Design the cover that keeps spray off a wall-mounted converter's electronics; 20,000 a year. Millimetres from its centre on the wall, x right, y up, z outward:

- Heat sink: 156 x 124, to z 27, 80 °C. M3 threads at y ±53, z 18, in flats 11 wide, 155.2 apart, from z 12.5.
- Board: 143 x 117, corner radius 8, parts to z 64.
- Loose terminal shroud to hold: below y -42, 55.4 wide to z 29, then 52.4, narrowing 2.5° a side; wings to x ±29.7 at y -59 to -56.5, z 33.6 to 43.6; shelf above, at z 66.6.
- Remote socket: x -44, 12 wide, z 33.6 to 42.2, face y -62.3; room for its plug's latch, 4.6 wide to z 44.2.
- Trimmer, 3 mm screwdriver: x 60, z 40.6, face 10.3 across at y -59.4.
- Light guide to hold: x 59, y -47, shank 4, dome 5 from z 70.8.

It mounts along z, inside 210 x 145 x 85. Salt air, vibration; IP43, flame resistant.

A gasket would need an unbroken seat, which the shroud and socket interrupt, so this cover relies on laps. Its skirt hangs 3.5 mm past the sink's top face, with 0.7 mm of play at the sides. The four tabs stand about 0.15 mm off the flats, so the M3 screws draw them home with little bending.

It is injection moulded in flame-retardant PC-ABS V0. The hood is 2 mm thick and its walls lean 4° for release. The socket port and trimmer hole face the same way, so one slide forms both.

The socket reaches into the front wall, so a sill bulges round its path as the cover goes on. The trimmer's face lies less than 1 mm behind its 5 mm hole and closes it. The roof laps the shroud's shelf and traps it. The light guide is pressed into a 3.92 mm hole.

The latch notch stands 2 mm open over the socket and alone would admit a 1 mm wire, which IP43 forbids. So a U-shaped rib stands behind it: down both its sides and across at y -54, from the roof to z 42.6, which leaves 0.4 mm over the socket. The rib is 1.2 mm thick at the roof, to keep sink marks off the outside, and thins to 0.8 at its foot for release. About 3 mm of mould steel fits between the rib and the sunk front wall.

The model, in build123d:

```python
"""Cover, in the brief's axes; names and comments here take z, away from the wall, as up."""

from functools import cache
from math import radians, tan
from build123d import *

LEGS_W = 156
SINK_L = 124  # the cover's end walls stand on it
BASE_Z, BASE_T = 23, 4  # thickness of the base
SINK_TOP = BASE_Z + BASE_T
WALL, DRAFT, GAP = 2, 4, 0.2  # wall and gaps
SKIRT_W, SKIRT_L, SKIRT_Z, LEDGE_Z, LEDGE_R = 161, 130, 23.5, SINK_TOP + WALL, 0.5
HOOD_W, HOOD_L, TOP_Z, CROWN_R, EDGE_R = 151, 126, 72, 700, 10  # the rear end mirrors the front
WAIST_X, RAMP, WAIST_IN, WAIST_DOWN = 47, 2, 1.5, 2  # the sunk band between the shoulders
SKIRT_IN, SKIRT_PLAY = 1, (0.7, 0.6)  # the skirt's step, and its play at the sink's sides and ends
TAB_Y, TAB_Z, TAB_R, TAB_WALL, TAB_HOLE = 53, 18, 5, 2.8, 3.6
HEADER_X, PORT_W, PORT_Z, PORT_TOP, LATCH_W, LATCH_TOP = -44, 12.8, 33.2, 42.6, 4.6, 44.2
SURROUND_X, SURROUND_TOP, SILL_W = -36.3, 45.8, 13.4
RIB_Y, RIB_T = -54, 0.8  # the rib behind the latch notch, and its thickness at the foot
TRIM_X, TRIM_Z, TRIM_HOLE = 60, 40.6, 5
LAMP = (59, -47)
COLLAR_D = 7.5
COLLAR_Z = 70.8
PIPE_D = 4
PIPE_GRIP = 4.8
SHROUD_W = 52.4
SHROUD_DRAFT = 2.5
FOOT_W = 55.4
NOTCH_Y = -42
GRIP = 0.08
UP = (Align.CENTER, Align.CENTER, Align.MIN)


def lean(height, angle=DRAFT):
    return height * tan(radians(angle))


def level(z):
    return Plane.XY.offset(z)


def front(y):
    """An upright plane at y that faces the terminal end."""
    return Plane.XZ.offset(-y)


def panel(x0, x1, y0, y1, radius=0):
    """A rectangle by its sides."""
    with BuildSketch() as s:
        with Locations(((x0 + x1) / 2, (y0 + y1) / 2)):
            RectangleRounded(x1 - x0, y1 - y0, radius) if radius else Rectangle(x1 - x0, y1 - y0)
    return s.sketch


def hood_section(x, inset, down):
    """The hood seen from its side: drafted ends under a crowned roof."""
    foot = HOOD_L / 2 - inset + lean(LEDGE_Z - SKIRT_Z)
    with BuildSketch(Plane.YZ.offset(x)) as s:
        with Locations((0, SKIRT_Z)):
            Trapezoid(2 * foot, 60, 90 - DRAFT, align=(Align.CENTER, Align.MIN))
        with Locations((0, TOP_Z - down - CROWN_R)):
            Circle(CROWN_R, mode=Mode.INTERSECT)
        fillet(s.vertices().sort_by(Axis.Y)[-2:], EDGE_R - inset)
    return s.sketch


def hood(inset):
    """The hood's outside, or with inset the room in it."""
    waist = WAIST_X + 0.4 * inset
    with BuildPart() as band:
        Box(2 * waist + 3 * RAMP, 2 * HOOD_L, 2 * TOP_Z, align=UP)
        rows = [(waist + 1.5 * RAMP, -0.5), (waist, 1)]
        rows = [(-x, k) for x, k in rows] + rows[::-1]
        loft([hood_section(x, inset + k * WAIST_IN, inset + k * WAIST_DOWN) for x, k in rows], ruled=True, mode=Mode.SUBTRACT)
        face = Plane((0, -HOOD_L / 2 + inset, LEDGE_Z), (1, 0, 0), (0, -1, lean(1)))
        with BuildSketch(face.offset(0.3)):  # the flat round the remote port
            add(panel(-60, SURROUND_X - 0.3 - 0.4 * inset, -15, SURROUND_TOP - LEDGE_Z - 0.3 - 0.4 * inset, 2))
        extrude(amount=-2.5, taper=-45, mode=Mode.SUBTRACT)
    with BuildPart() as p:
        with BuildSketch(level(SINK_TOP)):
            Rectangle(HOOD_W - 2 * inset + 2 * lean(WALL), HOOD_L - 2 * inset + 2 * lean(WALL))
        extrude(amount=50, taper=DRAFT)
        with Locations((0, 0, TOP_Z - inset - CROWN_R)):
            Cylinder(CROWN_R, HOOD_W + 2, rotation=(0, 90, 0), mode=Mode.INTERSECT)
        fillet(p.edges().filter_by_position(Axis.Z, SINK_TOP + 1, TOP_Z), EDGE_R - inset)
        add(band.part, mode=Mode.SUBTRACT)
    return p.part


def skirt_plan():
    x, y = SKIRT_W / 2, SKIRT_L / 2
    sill, sunk = HEADER_X + SILL_W / 2, y - SKIRT_IN
    with BuildSketch() as s:
        Polygon((-x, -y), (sill, -y), (sill + WAIST_IN, -sunk), (WAIST_X, -sunk), (WAIST_X + RAMP, -y), (x, -y),
                (x, y), (WAIST_X + RAMP, y), (WAIST_X, sunk), (-WAIST_X, sunk), (-WAIST_X - RAMP, y), (-x, y), align=None)
        fillet([v for v in s.vertices() if abs(v.X) > x - 1], 3)
    return s.sketch


@cache
def cover_outside():
    with BuildPart() as p:
        with BuildSketch(level(SKIRT_Z)):
            add(skirt_plan())
        extrude(amount=LEDGE_Z - SKIRT_Z, taper=DRAFT)
        fillet(p.edges().group_by(Axis.Z)[-1], LEDGE_R)
        with BuildSketch(level(SKIRT_Z)):  # the sill, inside which the header passes as the cover goes on
            x0, x1, y = HEADER_X - SILL_W / 2, HEADER_X + SILL_W / 2, -SKIRT_L / 2
            Polygon((x0, y), (x1, y), (x1 + 4, y + 4), (x0 - 4, y + 4), align=None)
        extrude(amount=PORT_Z - SKIRT_Z, taper=DRAFT)
        add(hood(0))
        with Locations((*LAMP, COLLAR_Z - 1.5)):
            Cone(COLLAR_D / 2 + 0.3, COLLAR_D / 2 - 0.3, 1.5, align=UP)
    return p.part


def cover_ports():
    """What the front slide forms: the remote port with its latch notch, and the trimmer hole."""
    with BuildPart() as p:
        with BuildSketch(front(-HOOD_L / 2 + 6)):
            add(panel(HEADER_X - PORT_W / 2, HEADER_X + PORT_W / 2, PORT_Z, PORT_TOP))
            add(panel(HEADER_X - LATCH_W / 2, HEADER_X + LATCH_W / 2, PORT_TOP - 1, LATCH_TOP, 0.4))
            with Locations((TRIM_X, TRIM_Z)):
                Circle(TRIM_HOLE / 2)
        extrude(amount=40)
    return p.part


def latch_rib():
    """A U behind the latch notch, open to the front, that stops a wire over the socket. It thickens toward the roof."""
    side = (LATCH_W + GAP) / 2
    with BuildPart() as p:
        with BuildSketch(level(PORT_TOP)):
            add(panel(HEADER_X - side - RIB_T, HEADER_X + side + RIB_T, -HOOD_L / 2, RIB_Y + RIB_T))
        extrude(amount=TOP_Z - PORT_TOP, taper=-0.5)
        with BuildSketch(level(PORT_TOP)):
            add(panel(HEADER_X - side, HEADER_X + side, -SKIRT_L / 2, RIB_Y))
        extrude(amount=TOP_Z - PORT_TOP, taper=0.5, mode=Mode.SUBTRACT)
    return p.part


@cache
def make_cover():
    with BuildPart() as tabs:
        with BuildSketch(level(SKIRT_Z)):
            with GridLocations(SKIRT_W - TAB_WALL, 2 * TAB_Y, 2, 2):
                Rectangle(TAB_WALL, 2 * TAB_R + 1)
        extrude(amount=TAB_Z - TAB_R - SKIRT_Z, taper=0.5)
        with BuildSketch(Plane.YZ):
            with Locations((-TAB_Y, TAB_Z), (TAB_Y, TAB_Z)):
                Circle(TAB_R)
                Polygon((-TAB_R, 0), (TAB_R, 0), (TAB_R + 0.3, SKIRT_Z - TAB_Z), (-TAB_R - 0.3, SKIRT_Z - TAB_Z), align=None)
                Circle(TAB_HOLE / 2, mode=Mode.SUBTRACT)
        extrude(amount=SKIRT_W, both=True, mode=Mode.INTERSECT)
        with BuildSketch(level(SKIRT_Z)):  # each runs up the skirt as a pad that lies on the leg's land
            with GridLocations(SKIRT_W - 2 * TAB_WALL + 1.5, 2 * TAB_Y, 2, 2):
                Rectangle(1.5, 2 * TAB_R + 0.6)
        extrude(amount=SINK_TOP - SKIRT_Z, taper=-0.6)
    with BuildPart() as room:  # the rib is left standing in it, in one with the roof and the front wall
        add(hood(WALL))
        add(latch_rib(), mode=Mode.SUBTRACT)
    with BuildPart() as p:
        add(cover_outside())
        add(room.part, mode=Mode.SUBTRACT)
        with BuildSketch(level(SKIRT_Z)):
            RectangleRounded(LEGS_W + 2 * SKIRT_PLAY[0], SINK_L + 2 * SKIRT_PLAY[1], 1)
        extrude(amount=SINK_TOP - SKIRT_Z, taper=1, mode=Mode.SUBTRACT)
        with BuildSketch(level(SKIRT_Z)):
            add(panel(HEADER_X - PORT_W / 2 - lean(PORT_Z - SKIRT_Z, 1), HEADER_X + PORT_W / 2 + lean(PORT_Z - SKIRT_Z, 1), -SINK_L / 2 - SKIRT_PLAY[1], -50))
        extrude(amount=PORT_Z - SKIRT_Z, taper=1, mode=Mode.SUBTRACT)
        add(cover_ports(), mode=Mode.SUBTRACT)
        with BuildSketch(front(NOTCH_Y + GAP)):  # the notch for the shroud
            foot, side = FOOT_W / 2 + GAP, SHROUD_W / 2 + GAP
            Polygon((0, SKIRT_Z), (foot, SKIRT_Z), (foot - lean(LEDGE_Z + GAP - SKIRT_Z), LEDGE_Z + GAP), (side, LEDGE_Z + GAP),
                    (side - lean(TOP_Z - LEDGE_Z, SHROUD_DRAFT), TOP_Z), (0, TOP_Z), align=None)
            mirror(about=Plane.YZ)
        extrude(amount=30, mode=Mode.SUBTRACT)
        with Locations((*LAMP, COLLAR_Z - PIPE_GRIP)):  # boss for the light pipe
            Cone(PIPE_D / 2 + 1.2, PIPE_D / 2 + 1.3, PIPE_GRIP - 1, align=UP)
            Cylinder((PIPE_D - GRIP) / 2, PIPE_GRIP, align=UP, mode=Mode.SUBTRACT)
        add(tabs.part)
    return p.part


result = make_cover()
```
